Three AA cells lie in the underside of a floor robot, and this door keeps them in, lies flush with the sole and carries one 25 x 20 x 1 mm hook patch for the wiping cloth, centred 8.5 mm to one side of the bay's middle. Measured from the bay's middle and up from the sole's face, the opening runs from -33.65 to 29.65 mm lengthwise, is 48.3 mm wide, and has a 14.5 mm wide nose around a screw boss at 35.4 mm whose face is 4.0 mm up; a ledge lies 1.8 mm up, and at the far end the 2 mm floor has two 8.6 mm windows, 12 mm either side of the middle. The cells are up to 14.5 mm thick, 15 mm apart, under a roof 21.5 mm up, with a 0.2 mm pull ribbon between them and the roof; a person's step presses the door inward with about 80 N, the screw is 2.6 x 8 mm, and 100,000 doors are needed yearly.

A step pushes the door inward, so the ledge carries the load and the fastening only has to keep the door from dropping out or coming away with the cloth. That allows one screw and two hooks.

The door is a 1.8 mm ABS plate, as thick as the ledge is deep, with 0.25 mm of play round its edge. The hooks are 8 mm wide and reach 1.25 mm over the chassis floor through the windows. The door goes in tilted, hooks first. At the other end a cup 2.4 mm deep hides the screw's head, so it can't scrape or catch the cloth.

Three 1 mm ribs, one under each cell, end 6.6 mm above the outer face. That leaves 14.9 mm under the roof, and it stiffens the plate. The ribbon takes 0.2 mm of this, so a 14.5 mm cell, the thickest, has 0.2 mm of play. With ribs 0.2 mm higher it would have none, and any error in the mouldings would make the door bulge.

The patch lies in a 0.7 mm recess, so only 0.3 mm stands out. The plate is raised by the same amount inside to keep its thickness.

CAD program (CadQuery, mm):

```python
"""Battery door."""

import math
import cadquery as cq

WALL = 2.0
THIN = 1.6
DRAFT = 1.0
LEAD_IN = 0.3
CLEAR = 3.1
HEAD_ROOM = 6.0
CLOTH_T = 3.0
PATCH, PATCH_CORNER, PATCH_R, PATCH_SINK = (25.0, 20.0, 1.0), 3.0, 69.5, 0.7  # sunk in the sole, so that only their hooks reach into the cloth
FLOOR_Z = CLOTH_T
CELL_D = 14.3
CELL_L = 50.3
CELL_PITCH = 15.0
RIBBON_T = 0.2
CELL_Z = FLOOR_Z + 14.0
BAY_Y = -61.0
DOOR_T = 1.8
DOOR_W = 47.8
DOOR_HEEL = -33.4
DOOR_TOE = 29.4
DOOR_SCREW_X = 35.4
DOOR_NOSE_R = 7.0
DOOR_CUP_D, DOOR_HEAD_ROOM, HOOK_W, HOOK_Y, HOOK_L = 8.8, 2.4, 8.0, 12.0, 1.5
DOOR_CUP_Z = FLOOR_Z + DOOR_HEAD_ROOM + THIN


def lean(height, degrees=DRAFT):
    """How far a drafted wall moves over that height."""
    return abs(height) * math.tan(math.radians(degrees))


def peg(x, d, tip, root):
    """Upright drafted boss or hole, d across at the height tip and widening down to the height root."""
    return cq.Workplane(obj=cq.Solid.makeCone(d / 2 + lean(tip - root), d / 2, tip - root, cq.Vector(x, 0, root)))


def patch_block(z, grow):
    return (
        cq.Workplane("XY", origin=(0, -BAY_Y - PATCH_R, z))
        .rect(PATCH[1] + 2 * grow, PATCH[0] + 2 * grow)
        .extrude(PATCH_SINK)
        .edges("|Z")
        .fillet(PATCH_CORNER + grow)
    )


nose = (
    cq.Workplane("XY", origin=(DOOR_SCREW_X - DOOR_NOSE_R, 0, 0))
    .slot2D(4 * DOOR_NOSE_R, 2 * DOOR_NOSE_R)
    .extrude(DOOR_T)
)
door = (
    cq.Workplane("XY", origin=((DOOR_HEEL + DOOR_TOE) / 2, 0, 0))
    .rect(DOOR_TOE - DOOR_HEEL, DOOR_W)
    .extrude(DOOR_T)
    .edges("|Z")
    .fillet(2)
    .union(nose)
)

cup_top = DOOR_CUP_Z - FLOOR_Z
screw_hole = (
    cq.Workplane("XY", origin=(DOOR_SCREW_X, 0, DOOR_HEAD_ROOM))
    .circle(CLEAR / 2)
    .extrude(cup_top - DOOR_HEAD_ROOM)
)
door = (
    door.union(peg(DOOR_SCREW_X, DOOR_CUP_D, cup_top, DOOR_T))
    .cut(peg(DOOR_SCREW_X, HEAD_ROOM, DOOR_HEAD_ROOM, 0))
    .cut(screw_hole)
)

door = door.union(patch_block(DOOR_T, 1.0)).cut(patch_block(0, LEAD_IN))

# A rib under each cell, low enough to leave room for the ribbon over it
rib_h = CELL_Z - CELL_D / 2 - 0.05 - RIBBON_T - FLOOR_Z - DOOR_T
for i in (-1, 0, 1):
    rib = (
        cq.Workplane("XY", origin=(0, i * CELL_PITCH, DOOR_T))
        .rect(CELL_L - 10 + 2 * lean(rib_h), 1.0 + 2 * lean(rib_h))
        .workplane(offset=rib_h)
        .rect(CELL_L - 10, 1.0)
        .loft(ruled=True)
    )
    door = door.union(rib)

# Two hooks at the heel
for j in (1, -1):
    hook = (
        cq.Workplane("XZ", origin=(DOOR_HEEL, j * HOOK_Y, 0))
        .polyline([
            (0, DOOR_T), (1.5, DOOR_T), (1.4, WALL + 1.0), (0.9, WALL + 1.5),
            (-HOOK_L, WALL + 1.3), (-HOOK_L, WALL + 0.35), (-0.8, WALL + 0.05), (0, WALL + 0.05),
        ])
        .close()
        .extrude(HOOK_W / 2, both=True)
    )
    door = door.union(hook)

result = door
```
